This upright wall closes one side of a tracked robot's welded hull and carries a track drive, outdoors and wet; 80 are needed a year. In mm (forward,up) from a ground datum, a belly strip meets it along (-555,594), (-555,260), (-470,130), (270,130), (525,280), (525,490), (490,594), with 7 mm outer bends. The drive at (-445,305) has an 85 mm spigot and six M8 screws on 124 mm, one of them straight above its centre, and pulls with 2.24 kN 98 mm outside the wall; four M10 screws, 80 x 52 apart, hold the track frame at (-225,186) and again at (200,186); a nose guard bolts on with M8 at (550,445) and (574,318); M12 glands sit at (443,455) and (-113,572), 22 mm controls at (-233,523) and (-395,526), and M4 screws for panels, fender, lamps and fan at (-415,572), (-300,497), (-30,574), (60,436), (335,572), (415,378), (-372,482), (-111,438), (155,394), (417,350), (-178,521), (162,521), (-340,427), (-270,427).

The overhung drive decides the material. Its pull bends the wall with 2.24 kN × 98 mm = 220 Nm round the spigot's hole. I estimate 240 MPa in a 4 mm sheet, which S235 would not hold, so the side is S355, with the estimate still to be tested.

It is one flat laser-cut blank, because its neighbours need only holes, edges and flat faces. The lower edge follows the belly's outer line, with 7 mm corners to match its bends, so the weld has an even seam. At the front the outline runs on past the belly to 594 mm as a cheek, which gives the nose guard's two bolts a place without a bracket.

The drive's hole is 85.5 mm, with six 9 mm holes round it. Track screws get 11 mm holes. The small screws are tapped M4 straight into the sheet: 4 mm holds over five threads, and no nuts are needed inside. The gland holes are tapped too.

The part in build123d (millimetres):

```python
"""Hull side."""

import math
from functools import cache
from build123d import *

SPROCKET_Y, SPROCKET_Z = -445, 305
PAD_YS = (-225, 200)
PAD_Z = 186
PAD_BOLTS = 80
PAD_ROWS = 52
SIDE_T = 4
BELLY_T = 3
BEND_R = 4
HULL_REAR, HULL_FRONT, HULL_NOSE, FLOOR_Z, WALL_TOP = -555, 490, 525, 130, 594
HULL_LINE = [(HULL_REAR, WALL_TOP), (HULL_REAR, 260), (-470, FLOOR_Z), (270, FLOOR_Z), (HULL_NOSE, 280), (HULL_NOSE, 490), (HULL_FRONT, WALL_TOP)]
NOSE_BOLTS = [(550, 445), (574, 318)]
PANEL_SCREWS = [(-415, 572), (-300, 497), (-30, 574), (60, 436), (335, 572), (415, 378)]
LIGHT_BAR = (-8, 521)
LIGHT_BAR_BOLTS = 340
STOP_AT = (-233, 523)
SIDE_KNOB = (-395, 526)
FENDER_AT = (20, 402)
FENDER_SLOPE = -9.5
FENDER_BOLTS = (-400, -135, 135, 400)
PANEL_HOLE = 22.5
LAMP_GLAND = (443, 455)
BAR_GLAND = (-113, 572)
DRIVE_PILOT = 85
DRIVE_PCD = 124
FAN_AT = (-305, 385)
CLEAR = {3: 3.4, 4: 4.5, 5: 5.5, 6: 6.6, 8: 9, 10: 11, 12: 13, 16: 17.5}


def polar(r, angle):
    return (r * math.cos(math.radians(angle)), r * math.sin(math.radians(angle)))


def ring(pcd, count, start=0):
    return [polar(pcd / 2, start + k * 360 / count) for k in range(count)]


def grid(x, y):
    return [(a * x, b * y) for a in (-1, 1) for b in (-1, 1)]


def turn(point, angle, about=(0, 0)):
    (c, s), (x, y) = polar(1, angle), point
    return (about[0] + x * c - y * s, about[1] + x * s + y * c)


def path(points, closed=False):
    """Lines through (x, y) or (x, y, radius), with those corners rounded."""
    spots, corners = [Vector(p[0], p[1]) for p in points], []
    for k, p in enumerate(spots):
        r = points[k][2] if len(points[k]) > 2 else 0
        if not r:
            corners.append((p, None, p))
            continue
        a, b = (spots[k - 1] - p).normalized(), (spots[(k + 1) % len(spots)] - p).normalized()
        half = math.radians(a.get_angle(b)) / 2
        reach = r / math.tan(half)
        corners.append((p + a * reach, p + (a + b).normalized() * (r / math.sin(half) - r), p + b * reach))
    edges = []
    for k, (start, middle, end) in enumerate(corners):
        if middle is not None:
            edges.append(Edge.make_three_point_arc(start, middle, end))
        following = corners[(k + 1) % len(corners)][0]
        if (closed or k + 1 < len(corners)) and (following - end).length > 1e-6:
            edges.append(Edge.make_line(end, following))
    return Wire(edges)


def outline(points):
    area = sum(a[0] * b[1] - a[1] * b[0] for a, b in zip(points, [*points[1:], points[0]]))
    return Face(path(points if area > 0 else points[::-1], True))


def holes(d, points, plane=Plane.XY, depth=None):
    """Holes at these points of a plane: through all, or so deep under it."""
    with Locations(plane), Locations(*points):
        Cylinder(d / 2, depth or 2000, align=(Align.CENTER, Align.CENTER, Align.MAX if depth else Align.CENTER), mode=Mode.SUBTRACT)


PAD_HOLES = [(y + a, PAD_Z + b) for y in PAD_YS for a, b in grid(PAD_BOLTS / 2, PAD_ROWS / 2)]
FENDER_HOLES = [turn((u, 14), FENDER_SLOPE, FENDER_AT) for u in FENDER_BOLTS]
LIGHT_BAR_HOLES = [(LIGHT_BAR[0] + s * LIGHT_BAR_BOLTS / 2, LIGHT_BAR[1]) for s in (-1, 1)]
FAN_SHELF_HOLES = [(s * 35, 42) for s in (-1, 1)]


@cache
def make_hull_side():
    """x runs forward and y up from the brief's datum, and z through the sheet. Its front runs out into a cheek for the nose guard."""
    corner = BEND_R + BELLY_T
    lower = [HULL_LINE[0], *((*p, corner) for p in HULL_LINE[1:4])]
    cheek = [(HULL_NOSE, 280), (588, 290, 8), (594, 335, 8), (562, 470, 8), (HULL_NOSE, 476)]
    with BuildPart() as piece:
        extrude(outline([*lower, *cheek, (*HULL_LINE[5], corner), HULL_LINE[6]]), SIDE_T)
        drive = Plane.XY.shift_origin((SPROCKET_Y, SPROCKET_Z, 0))
        holes(DRIVE_PILOT + 0.5, [(0, 0)], drive)
        holes(CLEAR[8], ring(DRIVE_PCD, 6, 30), drive)
        holes(CLEAR[10], PAD_HOLES)
        holes(CLEAR[8], NOSE_BOLTS)
        holes(4, PANEL_SCREWS + FENDER_HOLES + LIGHT_BAR_HOLES)
        holes(4, [(FAN_AT[0] + y, FAN_AT[1] + z) for y, z in FAN_SHELF_HOLES])
        holes(12, [LAMP_GLAND, BAR_GLAND])
        holes(PANEL_HOLE, [STOP_AT, SIDE_KNOB])
    return piece.part


result = make_hull_side()
```
